Users of an assembly cell may want to add one light panel fitting below the shelf beam. This part gives them a fixed place for it.

- Beam: 60 mm aluminium profile, level, with an 8 mm T-slot along the middle of its side face. M6 slot nuts can sit anywhere along it.
- A shelf lies on top of the beam; stay below the beam's upper edge.
- The fitting needs a 16 mm hole, 150 mm below the slot's centre line.
- Fitting and lead weigh up to 0.5 kg.
- It must not swing when the cell vibrates.
- Make 20 a year.

With only 5 N to carry, a flat plate hung from the slot will do. I laser cut it from 6 mm 6061, holes included, and powder coat it.

Two M6 screws, 55 mm apart, hold it to the beam. One screw would let it swing; two fix its angle. The plate is 105 mm wide and rises 20 mm above the slot's centre line, which leaves 10 mm to the beam's upper edge. The 16 mm hole lies 150 mm down, between the two screws, so the weight doesn't turn the plate. The full width ends 185 mm down, 27 mm below the hole's edge. From there a tongue tapers to 20 mm wide and ends 285 mm below the slot. The corners are rounded to 4 mm.

The model, in CadQuery:

```python
"""Hanger."""

import cadquery as cq

CLEAR = {3: 3.4, 4: 4.5, 5: 5.5, 6: 6.6, 8: 9, 10: 11, 16: 17.5}

HANGER_T = 6
HANGER_SCREWS = [(25, 0), (80, 0)]

result = (
    cq.Workplane("XY")
    .polyline([(0, 20), (0, -285), (20, -285), (34, -185), (105, -185), (105, 20)])
    .close()
    .extrude(HANGER_T)
    .edges("|Z")
    .fillet(4)
    .faces(">Z")
    .workplane(origin=(0, 0, 0))
    .pushPoints(HANGER_SCREWS)
    .hole(CLEAR[6])
    .pushPoints([(60, -150)])
    .hole(16)
)
```
